Our satellite's front and back solar panels are thin honeycomb sandwiches, and their rims need something solid for the screws to clamp. Please design that rim piece; we need two a year.

Take the middle of the panel's lower edge as datum. The panel is 612 mm wide and 780.7 mm high. M5 screws stand at x = -235, -113, 9, 131 and 253, at heights 19 and 771, and at x = ±295.5, at heights 19, 190, 335 and 640. Behind the rim lie the frame bars: their inner faces are at x = ±282.7, the top bar's underside is at 760.7, and the base's upper face is at 30. The top bar hangs on this panel: besides the five screws at height 771, only one screw from the top panel holds it. The honeycomb is thicker than the rim and must pass inside all of these.

A 0.3 mm outer skin is bonded to the front face, and ends 2.8 mm short of the upright edges. The panel weighs up to 4 kg and sees 11 g. Its upright edges stay exposed and get handled.

The five upper screws only tie the top bar to the panel. The other thirteen share 4 x 9.81 x 11 = 432 N, or 33 N each, so strength doesn't decide much. The screws need solid metal under them, because honeycomb would crush.

I make one closed frame from 3 mm 6061 sheet, laser-cut with its eighteen 5.5 mm holes. A single piece has no corner joints to line up, and two a year need no tooling.

The border follows the bars behind it. It is 25 mm wide at the sides, 32 mm at the bottom and 21.7 mm at the top. Its inner edge thus lies 1.7 to 2 mm past the bars and the base, and the thicker honeycomb drops in without touching them.

The two upright outer edges get a 2.5 mm chamfer on the router, which leaves 0.5 mm of square edge and nothing sharp to the hand. The top and bottom edges stay square.

The part in FreeCAD (millimetres):

```python
"""Wide doubler, the rim of the front and back panels, seen from the front.

y is the height above the panel's lower edge plus 40; the back face lies on z = 0.
"""

import FreeCAD as App
import Part
from FreeCAD import Vector

WIDTH, HEIGHT = 612, 784
RING_H = 40
Z_TOP = RING_H + HEIGHT
SKIN = 0.3
BASE_T = 30
Z_DECK = RING_H + BASE_T
DOUBLER_T = 3
DOUBLER_W = 25
EDGE_CHAMFER = 2.5
FLANGE = SKIN + DOUBLER_T
FRAME_Z = Z_TOP - FLANGE
SCREW_PITCH = 122
FRONT_ROW = [-235 + SCREW_PITCH * k for k in range(5)]
POST_LEVELS = [55, 226, 371, 676]
STAGGER = 4  # screws of two faces pass each other in an edge member
FRONT_EDGE, Z_UPPER_ROW = 10.5, Z_TOP - 13
Z = Vector(0, 0, 1)
CLEARANCE = {2.5: 2.9, 3: 3.4, 4: 4.5, 5: 5.5, 6: 6.6}


def edge_screws():
    edge = WIDTH / 2 - FRONT_EDGE
    return [(u, v) for u in FRONT_ROW for v in (POST_LEVELS[0] + STAGGER, Z_UPPER_ROW)] + [(u, v + STAGGER) for u in (-edge, edge) for v in POST_LEVELS]


def core():
    """The field inside the edge doubler."""
    u = WIDTH / 2 - DOUBLER_W
    v0, v1 = Z_DECK + 2, Z_TOP - DOUBLER_W
    return Part.makeBox(2 * u, v1 - v0, DOUBLER_T + 2, Vector(-u, v0, -1))


half = WIDTH / 2
doubler = Part.makeBox(WIDTH, FRAME_Z - RING_H, DOUBLER_T, Vector(-half, RING_H, 0))
rim = [e for e in doubler.Edges
       if abs(e.CenterOfMass.z - DOUBLER_T) < 1e-6 and abs(abs(e.CenterOfMass.x) - half) < 1e-6]
doubler = doubler.makeChamfer(EDGE_CHAMFER, rim)

holes = [Part.makeCylinder(CLEARANCE[5] / 2, DOUBLER_T + 2, Vector(u, v, -1), Z) for u, v in edge_screws()]
doubler = doubler.cut([core()] + holes)

result = doubler
Part.show(result)
```
